The four posts of a hospital trolley are stainless 304 tubes, 18 mm outside and 14 mm inside, cut square at the top, 956 mm above the floor. Each needs an end piece that closes the tube for good and is kind to hands, sleeves and wrapped packs at that height.

It carries no working load, only knocks and the grip of someone steering the trolley. Disinfectant is used every day, so no crevice may stay open at the joint. We make 150 trolleys a year, so 600 pieces.

A ball is the shape with no edge to catch a sleeve or a wrap. At 24 mm it is wider than the 18 mm post, so the tube's rim is shielded from above.

The piece is turned from stainless 304, like the tube, so the two can be welded and passivated together; the weld closes the joint. A spigot of 13.8 mm, 12 mm long, centres it in the 14 mm bore, with a 0.8 mm chamfer to start it.

The ball's centre stands 14 mm above the tube. That leaves about 6 mm of plain 18 mm neck between tube and ball, which gives the torch room and lets the weld be dressed flush with the post. The spigot and lower half are turned first, and the upper half with the spigot end held in a collet.

CAD program (build123d, mm):

```python
"""Post ball. z = 0 is the top of the tube, 956 above the floor; the spigot points down."""

import math
from functools import cache
from build123d import *

POST_D = 18
POST_WALL = 2
POST_TOP = 956
BALL_D = 24
BALL_Z = 970
WAY = {"x": Vector(1, 0, 0), "y": Vector(0, 1, 0), "z": Vector(0, 0, 1)}


def on(axis, level):
    """The sketch plane square to an axis. Its points are (y, z) on x, (x, z) on y and (x, y) on z."""
    return {"x": Plane.YZ.offset(level), "y": Plane.XZ.offset(-level), "z": Plane.XY.offset(level)}[axis]


def push(sketch, axis, a, b, mode=Mode.ADD):
    extrude(on(axis, a) * sketch, amount=abs(b - a), dir=WAY[axis] * math.copysign(1, b - a), mode=mode)


def pins(axis, points, d, a, b, mode=Mode.ADD):
    with BuildSketch() as circles:
        with Locations(*points):
            Circle(d / 2)
    push(circles.sketch, axis, a, b, mode)


def steps(*rows, mode=Mode.ADD):
    """Round steps (diameter, from, to) on the z axis."""
    for d, a, b in rows:
        pins("z", [(0, 0)], d, a, b, mode)


def lead_in(builder, size, *circles):
    """Chamfers the circles (diameter, z) about the z axis."""
    found = [e for e in builder.edges().filter_by(GeomType.CIRCLE) if math.hypot(e.arc_center.X, e.arc_center.Y) < 0.01]
    chamfer([e for e in found if any(abs(2 * e.radius - d) < 0.005 and abs(e.arc_center.Z - z) < 0.005 for d, z in circles)], size)


POST_BORE = POST_D - 2 * POST_WALL


@cache
def make_post_ball():
    with BuildPart() as ball:
        with Locations((0, 0, BALL_Z - POST_TOP)):
            Sphere(BALL_D / 2)
        steps((POST_BORE - 0.2, -12, 0), (POST_D, 0, BALL_Z - POST_TOP))
        lead_in(ball, 0.8, (POST_BORE - 0.2, -12))
    return ball.part


result = make_post_ball()
```
